- The leg-side wall of an air chamber on the inner calf. With the panel outside it, it makes a flat bag that presses on the leg.
- The panel is nylon coated with polyurethane and doesn't stretch. It is about 120 mm wide at 330 mm above the floor and 90 mm at 160 mm.
- The chamber reaches from about 385 mm down to 160 mm above the floor, where the foot's chamber begins.
- The panel is stitched to the stocking along a line 7 mm inside its side edges, and along another about 2 mm below its top edge. No stitch may pierce the chamber.
- Air at 50 mmHg (0.0067 N/mm²), 65 mmHg at the relief setting. The wall moves about 3 mm toward the leg and back at each filling.
- It lies on a 0.5 mm knit against the skin and must fold with the leg.
- Hand wash at 30 °C; 20 needed each year.

This wall must move while the panel behind it stays put, so it is a 0.5 mm stretch fabric. A polyurethane film on its face makes it airtight and welds to the panel's coating, with no glue or sealing tape.

Its side edges lie 9 mm inside the panel's edges. The stitches run at 7 mm, so the needle passes 2 mm outside the wall. Its top edge lies 4 mm below the panel's, and the top stitches pass about 1.8 mm above it. A weld 4 mm wide all round the rim then closes the chamber. At 330 mm height the wall is about 102 mm wide.

Seen from the side it covers about 17,000 mm², so at 50 mmHg it presses on the leg with 0.0067 × 17,000 = 114 N. The leg backs it nearly everywhere, and the fabric itself carries little of that.

The wall is cut flat and eased onto a form of the calf, and lies smooth against the knit when the chamber is empty.

The model, in build123d:

```python
"""Inner calf wall."""

import functools
import math
from build123d import *

LAST = [
    (101, 410, -40, 396, -56, 56, -12, 0, 0, 2.1, 2.1),
    (100, 396, -40, 373, -57, 57, -12, 0, 0, 2.1, 2.1),
    (97, 336, -40, 326, -57, 58, -6, 0, 0, 2.2, 2.1),
    (94, 280, -35, 278, -54, 55, -2, 0, 0, 2.2, 2.1),
    (89, 222, -22, 220, -45, 46, -4, 0, 0, 2.2, 2.1),
    (85, 166, -8, 156, -36, 37, -6, 0, 0, 2.1, 2.0),
    (87, 140, -6, 122, -34, 34, -4, 0, 5, 2.0, 2.0),
    (93, 121, -4, 88, -35, 33, -1, 0, 10, 2.0, 2.0),
    (97, 106, -5, 56, -36, 33, 0, 0, 10, 2.0, 2.0),
    (103, 96, -7, 26, -36, 34, 0, 0, 5, 2.0, 2.3),
    (110, 90, 5, 6, -36, 35, 0, 0, -5, 2.0, 2.8),
    (120, 84, 38, 2, -34, 36, 0, 0, -20, 2.0, 3.6),
    (136, 76, 92, 3, -33, 42, 0, 8, -30, 1.9, 3.4),
    (164, 57, 142, 3, -38, 52, 0, 10, -35, 1.8, 3.4),
    (202, 37, 188, 2, -45, 57, 4, 10, -20, 2.2, 3.4),
    (226, 28, 220, 1.6, -45, 32, -12, -4, -15, 2.3, 3.2),
    (247, 22, 245, 2.5, -43, -1, -24, -22, -5, 2.3, 2.8),
    (259, 16, 258, 5, -39, -18, -28, -28, 0, 2.2, 2.2),
    (263, 10.6, 263, 10.4, -33, -26, -29, -29, 0, 2.0, 2.0),
]
CHAMBER_TOP = 1.02
DIVIDER = 5
TOE_EDGE = 14
INNER, OUTER = 1, -1
ZONES = {"calf": (CHAMBER_TOP, DIVIDER), "foot": (DIVIDER, TOE_EDGE)}
FRONT_EDGE = {INNER: [62, 61, 55, 54, 51, 43, 38, 33, 27, 22, 20, 18, 17, 17, 20],
              OUTER: [8, 7, 1, -3, -2, 8, 16, 19, 20, 20, 20, 20, 19, 14, 15]}
BACK_EDGE = {INNER: [160, 160, 160, 160, 160, 161, 164, 165, 164, 155, 138, 129, 126, 126, 125],
             OUTER: [156, 156, 155, 151, 141, 129, 126, 128, 131, 132, 130, 125, 121, 120, 120]}
STITCH_IN = 7
KNIT = 0.5
WALL = 0.5
SEWING = STITCH_IN + 2


def blend(values, row):
    """The value between two rows, on a smooth curve through all of them."""
    k = max(0, min(int(row), len(values) - 2))
    t, b, c = row - k, values[k], values[k + 1]
    a = values[k - 1] if k else 2 * b - c
    d = values[k + 2] if k + 2 < len(values) else 2 * c - b
    return b + t * (c - a + t * (2 * a - 5 * b + 4 * c - d + t * (3 * (b - c) + d - a))) / 2


def steps(a, b, count):
    return [a + (b - a) * k / count for k in range(count + 1)]


@functools.cache
def station(row):
    return [blend(column, row) for column in zip(*LAST)]


@functools.cache
def on_last(row, angle):
    xf, zf, xb, zb, inner, outer, yf, yb, widest, nf, nb = station(row)
    c, s = math.cos(math.radians(angle)), math.sin(math.radians(angle))
    n = (nf + nb + (nf - nb) * c) / 2
    r = (abs(c) ** n + abs(s) ** n) ** (-1 / n)
    c, s, middle = r * c, r * s, (inner + outer) / 2
    f = (1 + c + widest / 100 * (1 - c * c)) / 2
    y = middle - s * (outer - inner) / 2 + (1 - s * s) * (yb + (yf - yb) * f - middle)
    return Vector(xb + (xf - xb) * f, y, zb + (zf - zb) * f)


def downward(row, angle):
    return on_last(row + 0.1, angle) - on_last(row - 0.1, angle)


@functools.cache
def normal(row, angle):
    return (on_last(row, angle + 1) - on_last(row, angle - 1)).cross(downward(row, angle)).normalized()


@functools.cache
def outward(row, angle):
    """The step, within the row's section, that goes 1 mm off the last."""
    xf, zf, xb, zb = station(row)[:4]
    square, n = Vector(zf - zb, 0, xb - xf).normalized(), normal(row, angle)
    flat = n - square * n.dot(square)
    return flat / flat.dot(flat)


def above(row, angle, height):
    return on_last(row, angle) + outward(row, angle) * height


def aside(row, angle, mm):
    """The angle that lies so many millimetres further round."""
    for step in [mm / 4] * 4:
        angle += 2 * step / (on_last(row, angle + 1) - on_last(row, angle - 1)).length
    return angle


def panel_edges(side, inset=0):
    """A panel's front and back edge at a row, moved inward by inset."""
    return lambda row: (aside(row, side * blend(FRONT_EDGE[side], row), side * inset), aside(row, side * blend(BACK_EDGE[side], row), -side * inset))


def patch(rows, edges, base, lift, count, fit=0.04):
    """A face over those rows and between the two angles edges(row). It lies lift above base, which is a height or a function of the place."""
    height = base if callable(base) else lambda row, angle: base
    return Face.make_surface_from_array_of_points([[above(row, a, height(row, a) + lift) for a in steps(*edges(row), count)] for row in rows], tol=fit, min_deg=3)


def layer(rows, edges, base, under, over, count, fit=0.04):
    """The cloth between two such faces, which keep within fit of their points."""
    inside, outside = (patch(rows, edges, base, lift, count, fit) for lift in (under, over))
    rim = [Face.make_surface_from_curves(a, b) for a, b in zip(inside.edges(), outside.edges())]
    return Solid(Shell([inside, outside, *rim])).fix()


def rows_of(first, last, each=6):
    return steps(first, last, round(each * (last - first)))


zone = "calf"
side = INNER

with BuildPart() as part:
    add(layer(rows_of(*ZONES[zone], 8), panel_edges(side, SEWING), KNIT, 0, WALL, 22))

result = part.part
```
